This is the fixed body of a hand mister's pump head. Datum: centre of the cap's mouth, z up, mm.

- Threaded ring, 34.9 outside with six 2.2 notches, and 32.3 gasket, under a roof at z 10. Below, everything turns in a 25.5 bottle neck.
- At x 5: piston in a 9.5 parallel bore, its lip travelling from z 18.4 to -7.1, its tip stopped at -10.5; 7.5 spring standing at -29.7; 10.4 bush entering from z 38.
- Valve housing sockets, 5.2 deep: 11.3 bore at x 5, z -25; 4.5 bore at x -9, z -19. Ball centres: 4 mm at z -44.5, lifting 1.5; 3 mm at z -29.3, lifting 1.8.
- Spout tube, 5.9 x 0.5, at x -9 from z 10.9.

Proof is 0.5 MPa. A forefinger pulls up with 40 N at x 21. Air must enter the bottle. Core pins: 12 diameters at most, drafted. Yearly: 200,000.

One PC-ABS moulding, black-chromed, carries cap, barrel, riser and finger ring, so the ring needs no joint of its own. The barrel is 13.6 mm outside. Its core must taper, so the bore is moulded 9.4 mm across at its top and less below, then drilled and reamed to 9.5 mm, 1.4 mm past the lip's lowest point.

The ring is 8 x 2.5 mm in section and joins both barrel and cap. On the barrel alone, 40 N x 9.2 mm / 7.3 mm³ gives 50 MPa, close to yield.

The riser's bore is too long for one pin. Two meet at z -4, 2.8 x 28.4 and 2.2 x 22.5 mm, each about 10 diameters long.

A hollow post centres the spring, stops the piston and carries the water out. Below the barrel a slotted cage limits the inlet ball's lift; the riser's notched end limits the outlet ball's. The spout fits over a 13.5 mm tenon and against a braced saddle. A 0.5 mm pinhole vents the bottle.

CAD program (FreeCAD, mm):

```python
"""Pump body."""

import FreeCAD as App
import Part
from FreeCAD import Vector
from math import radians, sqrt, tan

DRAFT_ANGLE = 0.6
DRAFT, STEEPER = tan(radians(DRAFT_ANGLE)), 1.5  # the wide walls of cap and liner take that multiple of the draft
PLAY = 0.1  # on diameter, in cemented seats
GAP = 0.2  # between mouldings that pass each other
EDGE = 0.4  # lead-ins and broken edges
CAP_Z, CAP_D, CAP_H, CAP_CROWN, CAP_ROUND = 76.5, 37, 11.3, 0.4, 0.8
RIM_D, RIM_H = 38.6, 1
GRIPS, GRIP_D, GRIP_PROUD, GRIP_H = 18, 1.3, 0.4, (6, 4)
ROOF_Z, SKIRT_BORE, KEYS, KEY_W, KEY_H = 10, 35, 6, 2, 1.5
VENT_D, VENT_CONE_D, VENT_AT = 0.5, 1.4, (-3, 9)
BARREL_X, BARREL_D, BARREL_TOP, BARREL_END, STEP_Z, STEP = 5, 13.6, 38, -25, -8, 0.3
BORE, STROKE, OVERRUN, BORE_DRILL, DRILL_POINT = 9.5, 25.5, 1.4, 9.3, 118
CORED_BORE = 9.4  # reamed parallel, as the mould's pin needs half a degree of draft
SEAT_D, LEAD_IN, SPRING_BORE, FLOOR = 10.5, 2, 8, 1.3
BARREL_SPIGOT_D = 11.2
BARREL_NOSE_D = 9.9
BARREL_FOOT = -31
SPIGOT_L = 4
PIPE_D, PIPE_BORE, DRAIN_D, CAGE_D, CAGE_BORE, CAGE_SLOT = 5.6, 3.2, 1, 4.7, 2.6, 1.7
RISER_X, RISER_D, RISER_END = -9, 6.4, -19
RISER_BORE, RISER_STEP, RISER_SPIGOT_D, RISER_NOSE_D, RISER_FOOT = 2.8, -4, 4.4, 4, -26.5  # the bore steps where its two core pins meet
RISER_MOUTH, NOTCH_W, NOTCH_H = 2.2, 1, 1.5
SOCKET_D, SADDLE_T = 7.7, 1.1
SOCKET_TOP, BRACE, BRACE_Z, SADDLE_H = 17.2, 2, 25.2, 3
RING_AT, RING_R, RING_START, RING_ARC = (21, 21.4), 12.4, -108, 264
RING_T = 2.5
RING_W, WEB, SOCKET_L = 8, 2, 6.3
SPOUT_TENON_L = 13.5  # from the socket's floor up inside the spout, nearly to its bend
LINER_BORE = 32.5
CROSS_Z = 44
INLET_BALL = 4
INLET_Z = -12
INLET_LIFT = 1.5
STUB_L = 3
STOP_T = 1.4
PISTON_WEB = 1.2
PILOT_L = 4.8
LIP_L = 1.4
SPRING_PRESSED = 24
SPOUT_D = 5.9
SPOUT_WALL = 0.5
SPRING_Z = BARREL_FOOT + FLOOR
SPRING_L = SPRING_PRESSED + STROKE
PISTON_Z = SPRING_Z + SPRING_L
PLUNGER_Z = PISTON_Z + PISTON_WEB
BUSH_END = PLUNGER_Z + STUB_L + STOP_T
BORE_TOP, BORE_END = BUSH_END - STOP_T, PISTON_Z - STROKE - LIP_L - OVERRUN
PIPE_TOP = PISTON_Z - STROKE - PILOT_L
SPOUT_TENON_TOP = SOCKET_TOP - SOCKET_L + SPOUT_TENON_L
DROP = CAP_Z - CROSS_Z
ELBOW_X = RISER_X - BARREL_X
CAGE_END = INLET_Z + INLET_LIFT + sqrt(INLET_BALL**2 - CAGE_BORE**2) / 2 - DROP
BARREL = (BARREL_X, 0, 0)
RISER = (RISER_X, 0, 0)


def section(*points, on=(0, 0, 0)):
    """A closed outline in the XZ plane."""
    corners = [Vector(*on) + Vector(x, 0, z) for x, z in points]
    return Part.Face(Part.makePolygon(corners + corners[:1]))


def revolved(*points, on=(0, 0, 0)):
    """Revolves (radius, height) points, closed to the axis at both ends, about the vertical through a point."""
    ends = [(0, z) for r, z in (points[-1], points[0]) if r]
    return section(*points, *ends, on=on).revolve(Vector(*on), Vector(0, 0, 1), 360)


def wall(d, start, end, way=-1):
    """The two ends of a drafted round wall, d across at start, that narrows (-1) or widens (1) toward end."""
    return [(d / 2, start), (d / 2 + way * DRAFT * abs(end - start), end)]


def stepped(d, end):
    """A tube that hangs from the cap's roof, with a slight step a little way down."""
    collar = wall(d, ROOF_Z, STEP_Z)
    return [*collar, *wall(2 * collar[1][0] - STEP, STEP_Z, end)]


def spigot(d, z, nose_d, foot):
    """A cemented land from height z down, with a lead-in, and under it a nose that stays dry."""
    return [*wall(d, z, z - SPIGOT_L + EDGE), *wall(nose_d, z - SPIGOT_L, foot)]


def edges_at(shape, z):
    """The edges that lie at height z."""
    return [e for e in shape.Edges if all(abs(v.Z - z) < 1e-5 for v in e.Vertexes)]


def polar(shape, count, start=0):
    """Copies of a shape, evenly spaced about the Z axis."""
    return [shape.rotated(Vector(0, 0, 0), Vector(0, 0, 1), start + i * 360 / count) for i in range(count)]


reamed = True

cap, skirt, barrel, boss, tube = CAP_D / 2, SKIRT_BORE / 2, BARREL_D / 2, SOCKET_D / 2, SPOUT_D / 2
socket_floor = SOCKET_TOP - SOCKET_L

# Cap, with long and short grip ribs in turn
body = revolved((RIM_D / 2, 0), (RIM_D / 2, RIM_H), (cap, RIM_H + EDGE / 2), (cap, CAP_H), (0, CAP_H + CAP_CROWN))
body = body.makeFillet(CAP_ROUND, edges_at(body, CAP_H))
for height, start in zip(GRIP_H, (180 / GRIPS, 0)):
    grip = Part.makeCylinder(GRIP_D / 2, height, Vector(cap + GRIP_PROUD - GRIP_D / 2, 0, 0))
    grip = grip.makeFillet(GRIP_D / 2 - 0.1, edges_at(grip, height))
    body = body.fuse(polar(grip, GRIPS, start))

# Finger ring
inner, outer = RING_R - RING_T / 2, RING_R + RING_T / 2
flat = (RING_W - RING_T) / 2
slot = Part.Wire([
    Part.LineSegment(Vector(outer, -flat, 0), Vector(outer, flat, 0)).toShape(),
    Part.Arc(Vector(outer, flat, 0), Vector(RING_R, RING_W / 2, 0), Vector(inner, flat, 0)).toShape(),
    Part.LineSegment(Vector(inner, flat, 0), Vector(inner, -flat, 0)).toShape(),
    Part.Arc(Vector(inner, -flat, 0), Vector(RING_R, -RING_W / 2, 0), Vector(outer, -flat, 0)).toShape(),
])
ring = (
    Part.Face(slot)
    .revolve(Vector(0, 0, 0), Vector(0, -1, 0), RING_ARC)
    .rotated(Vector(0, 0, 0), Vector(0, -1, 0), RING_START)
    .translated(Vector(RING_AT[0], 0, RING_AT[1]))
)
body = body.fuse(ring)

# Inside of the cap: the keys take the liner's torque and centre the gasket
body = body.cut(revolved(*wall(SKIRT_BORE, 0, ROOF_Z, -STEEPER)))
key = Part.makeBox(skirt - LINER_BORE / 2, KEY_W, KEY_H, Vector(LINER_BORE / 2, -KEY_W / 2, ROOF_Z - KEY_H))
body = body.fuse(polar(key, KEYS))

# Barrel, and under it the cage of the inlet ball
body = body.fuse(
    revolved((barrel - EDGE, BARREL_TOP), (barrel, BARREL_TOP - EDGE), *stepped(BARREL_D, BARREL_END),
             *spigot(BARREL_SPIGOT_D, BARREL_END, BARREL_NOSE_D, BARREL_FOOT), *wall(CAGE_D, BARREL_FOOT, CAGE_END), on=BARREL)
)
body = body.cut(revolved(*wall(CAGE_BORE, CAGE_END, BARREL_FOOT), on=BARREL))
side = wall(CAGE_SLOT, CAGE_END, BARREL_FOOT)
body = body.cut(
    section(*side, *[(-x, z) for x, z in side[::-1]], on=(BARREL_X, -CAGE_D, 0)).extrude(Vector(0, 2 * CAGE_D, 0))
)

# Spout socket and riser
body = body.fuse(
    revolved((boss - EDGE, SOCKET_TOP), (boss, SOCKET_TOP - EDGE), (boss, ROOF_Z), *stepped(RISER_D, RISER_END),
             *spigot(RISER_SPIGOT_D, RISER_END, RISER_NOSE_D, RISER_FOOT), on=RISER)
)

# Web, and the brace with the saddle to which the spout is bonded
web = Part.makeBox(-ELBOW_X, WEB, SOCKET_TOP - CAP_H - EDGE / 2, Vector(RISER_X, -WEB / 2, CAP_H))
brace = section(
    (tube - EDGE, BRACE_Z + BRACE), (-ELBOW_X, BRACE_Z + BRACE), (-ELBOW_X, BRACE_Z), (tube + SADDLE_T + GAP, BRACE_Z),
    (tube + SADDLE_T, BRACE_Z - SADDLE_H), (tube - EDGE, BRACE_Z - SADDLE_H), on=(RISER_X, -BRACE / 2, 0)
).extrude(Vector(0, BRACE, 0))
body = body.fuse(web).fuse(brace)

# Bush's seat, lead-in for the piston's lip, cylinder, and the floor that centres the spring
body = body.cut(
    revolved(((SEAT_D + EDGE) / 2, BARREL_TOP), *wall(SEAT_D, BARREL_TOP - EDGE, BORE_TOP + LEAD_IN),
             *wall(CORED_BORE, BORE_TOP, BARREL_END), (SPRING_BORE / 2, SPRING_Z), on=BARREL)
)
if reamed:
    point = BORE_END - BORE_DRILL / 2 / tan(radians(DRILL_POINT / 2))
    body = body.cut(
        revolved((BORE / 2, BARREL_TOP), (BORE / 2, BORE_END), (BORE_DRILL / 2, BORE_END), (0, point), on=BARREL)
    )

# Spring guide: it stops the piston, takes the air out from just under it, and has a drain at its foot
body = body.fuse(revolved(*wall(PIPE_D, SPRING_Z, PIPE_TOP), on=BARREL))
body = body.cut(revolved(*wall(PIPE_BORE, PIPE_TOP, BARREL_FOOT), on=BARREL))
drain = Part.makeCylinder(DRAIN_D / 2, FLOOR, Vector(BARREL_X - (PIPE_D + SPRING_BORE) / 4, 0, BARREL_FOOT))
body = body.cut(drain)

# The spout's seat, the hollow tenon that it is bonded over, and the riser's bore; the notch lets water past the lifted outlet ball
body = body.cut(revolved(*wall(SPOUT_D + PLAY, socket_floor, BRACE_Z + BRACE, 1), on=RISER))
body = body.fuse(revolved(*wall(SPOUT_D - 2 * SPOUT_WALL - PLAY, socket_floor, SPOUT_TENON_TOP), on=RISER))
body = body.cut(
    revolved(*wall(RISER_BORE, SPOUT_TENON_TOP, RISER_STEP), *wall(RISER_MOUTH, RISER_FOOT, RISER_STEP)[::-1], on=RISER)
)
notch = Part.makeBox(NOTCH_W, RISER_D, NOTCH_H, Vector(RISER_X - NOTCH_W / 2, -RISER_D / 2, RISER_FOOT))
body = body.cut(notch)

# Vent: a pinhole lets air in, and is fine enough for a drop to close it when the bottle lies on its side
body = body.cut(
    revolved((VENT_CONE_D / 2, ROOF_Z), (VENT_D / 2, CAP_H - EDGE), (VENT_D / 2, CAP_H + CAP_CROWN), on=(*VENT_AT, 0))
)

result = body.removeSplitter()
Part.show(result)
```
